First gear of a pool cleaner's wet drive. It sits on a stainless shaft, 7.95 mm in diameter, with two flats 6 mm across. Measured along the shaft from its bearing shoulder, the flats start at 25.5 mm, where the full diameter makes a step, and a retaining clip sits at 37.8 mm. The bearing housing ends at 25.1 mm and doesn't turn.

It meshes with an acetal gear of module 2, 20 teeth, 20° pressure angle and 8 mm face, whose middle plane is at 31.5 mm. The centres are 37 mm apart.

Torque is 1.2 N m at 90 rpm, reversing, and 1.9 N m when something jams. There is no lubricant but pool water, with some fine sand in it. The gear must slide on by hand, and we need 20,000 a year.

The centre distance leaves 37 x 2 / 2 - 20 = 17 teeth, about the fewest that a 20° tooth form takes without undercut. Acetal runs in water without grease and is moulded to size.

At 1.9 N m the teeth carry 112 N. Over the 8 mm face that is about 23 MPa at the root.

The flats are the tighter spot. Torque presses on their edges with 6 x 1,900 / (12 x 5.2²) = 35 MPa, because the hub is 12 mm long. At the 8 mm of the face it would be about 53 MPa, close to what acetal bears. From end to end the longer hub also fills the space between step and clip with 0.3 mm to spare, and the step keeps it 0.4 mm clear of the bearing housing. For that the lead-in is only a 0.3 mm chamfer along the bore's edge, which leaves 0.6 mm beside each flat to meet the step. A round lead-in 9.1 mm wide at the hub's end would let the 7.95 mm shaft enter it by 0.6 mm: the gear would have 0.9 mm of play along the shaft, and its hub could pass the housing's end by 0.2 mm, toward the shaft's seal.

Grooves on both sides leave a 2.4 mm web between rim and hub, so thick plastic doesn't sink and pull the teeth out of round. The bore has 0.12 mm of play across the flats and a lead-in on the side that goes on first.

CAD program (FreeCAD, mm):

```python
"""Pinion. z = 0 is its middle plane, 31.5 mm from the shaft's bearing shoulder, and z points toward that shoulder."""

import math
import FreeCAD as App
import Part
from FreeCAD import Vector

MODULE, GEAR_W, BACKLASH = 2, 8, 0.3
PINION_TEETH = 17
PINION_HUB = 12
SHAFT_D = 8
SHAFT_FLAT = 3
LEAD_IN = 0.3  # it follows the bore's flats, so that the shaft's step still stops the hub
SIDES = (-1, 1)


def tan(degrees):
    return math.tan(math.radians(degrees))


def polar(r, degrees):
    return Vector(r * math.cos(math.radians(degrees)), r * math.sin(math.radians(degrees)), 0)


def box(u0, u1, v0, v1, z):
    """A closed rectangular wire at height z."""
    return Part.makePolygon([Vector(u0, v0, z), Vector(u1, v0, z), Vector(u1, v1, z), Vector(u0, v1, z), Vector(u0, v0, z)])


def gear_face(teeth):
    """Involute teeth of 20 degrees, the first on the x axis."""
    r = MODULE * teeth / 2
    base, root, tip = r * math.cos(math.radians(20)), r - 1.25 * MODULE, r + MODULE

    def involute(q):
        a = math.acos(base / q)
        return math.degrees(math.tan(a) - a)

    def half(q):
        return math.degrees((math.pi * MODULE - BACKLASH) / 4 / r) + involute(r) - involute(q)

    start = max(base, root + 0.6)
    edges = []
    for k in range(teeth):
        a = 360 * k / teeth
        up, down = [[polar(q, a + s * half(q)) for q in (start, (start + tip) / 2, tip)] for s in SIDES]
        feet = [polar(root, a + turn + s * (half(start) + math.degrees(0.25 / root))) for turn, s in ((0, -1), (0, 1), (360 / teeth, -1))]
        edges += [
            Part.LineSegment(feet[0], up[0]).toShape(),
            Part.Arc(*up).toShape(),
            Part.LineSegment(up[2], down[2]).toShape(),
            Part.Arc(*down[::-1]).toShape(),
            Part.LineSegment(down[0], feet[1]).toShape(),
            Part.LineSegment(feet[1], feet[2]).toShape(),
        ]
    return Part.Face(Part.Wire(edges))


def web_grooves(r0, r1):
    """They leave a web in the middle of a gear."""
    grooves = []
    for s in SIDES:
        at, way = Vector(0, 0, s * 1.2), Vector(0, 0, s)
        outer = Part.makeCone(r1 - 0.1, r1, GEAR_W - 1.2, at, way)
        inner = Part.makeCone(r0 + 0.1, r0, GEAR_W - 1.2, at, way)
        grooves.append(outer.cut(inner))
    return grooves


def flatted(play, start, end, flats=1, draft=0.0):
    """A shaft with one flat or two, larger by play where it starts."""
    flat = SHAFT_FLAT + play / 2
    low = -flat if flats == 2 else -9
    r = (SHAFT_D + play) / 2
    length = abs(end - start)
    at, way = Vector(0, 0, start), Vector(0, 0, end - start)
    profile = box(low, flat, -9, 9, start)
    if draft:
        inset = length * tan(draft)
        shaft = Part.makeCone(r, r - inset, length, at, way)
        slab = Part.makeLoft([profile, box(low + inset, flat - inset, -9 + inset, 9 - inset, end)], True, True)
    else:
        shaft = Part.makeCylinder(r, length, at, way)
        slab = Part.Face(profile).extrude(way)
    return shaft.common(slab)


gear = gear_face(PINION_TEETH).extrude(Vector(0, 0, GEAR_W))
gear.translate(Vector(0, 0, -GEAR_W / 2))
for groove in web_grooves(6.6, MODULE * (PINION_TEETH - 2.5) / 2 - 2.2):
    gear = gear.cut(groove)
gear = gear.fuse(Part.makeCylinder(6.3, PINION_HUB, Vector(0, 0, -PINION_HUB / 2))).removeSplitter()
gear = gear.cut(flatted(0.12, -PINION_HUB, PINION_HUB, 2))
gear = gear.cut(flatted(0.12 + 2 * (LEAD_IN + 0.1), PINION_HUB / 2 + 0.1, PINION_HUB / 2 - 0.5, 2, 45))

result = gear
Part.show(result)
```
